Between a 22 mm gearmotor and the worm it drives, one piece has to centre both in a housing bore of 25 mm, so that they slide in together. From the motor's face: its pilot is 10 in diameter and 2 high, three M2 threads lie on a radius of 8, and its 6 mm shaft ends at 20, inside the worm. The worm's front bearing, 12 × 21 × 5, lies from 7 to 12. A radial M4 set screw in the housing arrives 3 mm from the motor's face. Above and below, the housing's bore ends 8 mm from that face, where the worm wheel's pocket begins. The bearing is loaded with up to about 460 N, the motor reacts with 1.8 N m, and the space is dry but greasy. We build 150 a year.

Motor and bearing must share one axis, so I turn this piece from 6061 with the pilot bore and bearing seat concentric. It needs no coating in a dry housing.

The outside is 24.97, which slides into the bore of 25. At the motor's end a web 4 mm thick has a bore of 10 for the pilot and three 2.4 holes for M2 screws. The set screw bears over this web, the stiffest place, and holds 1.8/0.0125 = 144 N of turning force at the rim.

Behind the web the bore is 20, just enough for the 3.8 mm screw heads on their radius of 8. The heads end at 6, clear of the bearing. The seat is 21, so the bearing slides in, and 5.2 deep: with its end flush at 12, the bearing stays 0.2 clear of the shoulder. The wall round it is only 2 mm, and above and below the housing backs just the first millimetre of the bearing; the last 4 stand free in the pocket. Even if these 4 alone held the bearing, like a strap, they would see 460/(2 × 2 × 4) = 29 MPa, and 6061-T6 yields at about 240. The pressure in the seat, 460 N over 21 × 5, is 4.4 MPa.

The model, in CadQuery:

```python
"""Lift motor adapter."""

import math
import cadquery as cq


def polar(radius, angle):
    return radius * math.cos(math.radians(angle)), radius * math.sin(math.radians(angle))


CLEARANCE = {2: 2.4, 2.5: 2.9, 3: 3.4, 4: 4.5, 5: 5.5, 8: 9}
BEARINGS = {"688": (8, 16, 5), "6001": (12, 28, 8), "6002": (15, 32, 9), "6801": (12, 21, 5), "6802": (15, 24, 5), "6805": (25, 37, 7), "6901": (12, 24, 6), "6902": (15, 28, 7)}
LEAD_IN = 0.5
ADAPTER_D, ADAPTER_L, ADAPTER_WEB = 25, 12, 4
LIFT_MOTOR = (22, 82, (6, 20), (10, 2))  # diameter, length, shaft, pilot
LIFT_MOTOR_SCREWS = [polar(8, 90 + 120 * k) for k in range(3)]


def adapter_profile():
    outside, pilot = ADAPTER_D / 2 - 0.015, LIFT_MOTOR[3][0] / 2
    _, seat_d, width = BEARINGS["6801"]
    return [(outside - LEAD_IN, 0), (outside, LEAD_IN), (outside, ADAPTER_L), (seat_d / 2 + 0.3, ADAPTER_L), (seat_d / 2, ADAPTER_L - 0.3), (seat_d / 2, ADAPTER_L - width - 0.2),
            (10, ADAPTER_L - width - 0.2), (10, ADAPTER_WEB), (pilot, ADAPTER_WEB), (pilot, 0)]


screw_holes = cq.Workplane("XY").pushPoints(LIFT_MOTOR_SCREWS).circle(CLEARANCE[2] / 2).extrude(ADAPTER_WEB)

result = (
    cq.Workplane("XZ")
    .polyline(adapter_profile())
    .close()
    .revolve(360, (0, 0, 0), (0, 1, 0))
    .cut(screw_holes)
)
```
